An oil tank on a truck's deck is held down by a 30 mm wide steel strap, and one foot of that strap has no deck under it, only a plate that rocks with the wheels. Design the support for this foot, measured from the face of the upright steel wall behind the tank and from the deck's top: the foot's 9 mm hole is 120.3 mm out from the wall, its underside lies 28 mm up, and it is held by an M8 × 16 screw through 2 mm of strap. The rocking plate rises to 7 mm above the deck. Full tank and oil weigh about 15 kg; a 3 g bump puts 220 N upward on this foot, and the yearly need is 200.

Nothing can stand on the moving plate, so the support reaches out from the wall as a cantilever. A piece of 25 × 12 mm flat bar in S235 is enough, sawn to 135.3 mm and welded on by its end. That length carries the strap's full width, 15 mm past the hole.

The 220 N acts 120 mm out: 26.5 N m on a section modulus of 25 × 12² / 6 = 600 mm³, or 44 MPa at the root. The hole is out near the tip, where the bar hardly bends.

With its top at 28 mm, the underside is at 16 mm, 9 mm over the rocking plate at its highest. The 12 mm thickness is tapped right through for the M8 screw. Of the screw's 14 mm below the strap, 2 mm stand out underneath and still clear the plate by 7 mm.

CAD program (FreeCAD, mm):

```python
"""Strap lug. Stands out along z from the face of the wall (the partition) at z = 0; y = 0 is the middle of its thickness, 22 mm above the deck's top."""

import FreeCAD as App
import Part
from FreeCAD import Vector

PARTITION_X = 316
TANK_SIZE = (240, 195, 380)
TANK_PLAY = 0.3
STRAP_W = 30
TANK = (PARTITION_X - TANK_PLAY - TANK_SIZE[0] / 2, 367)
STRAP_LUG = (25, 12, PARTITION_X - TANK[0] + STRAP_W / 2)
FAR = Vector(0, 1, 0)


def flat_bar(width, height, length):
    """A sawn bar along z from 0."""
    return Part.makeBox(width, height, length, Vector(-width / 2, -height / 2, 0))


part = flat_bar(*STRAP_LUG)
bore = Part.makeCylinder(8 / 2, 2 * STRAP_LUG[1], Vector(0, -STRAP_LUG[1], PARTITION_X - TANK[0]), FAR)

result = part.cut(bore)
Part.show(result)
```
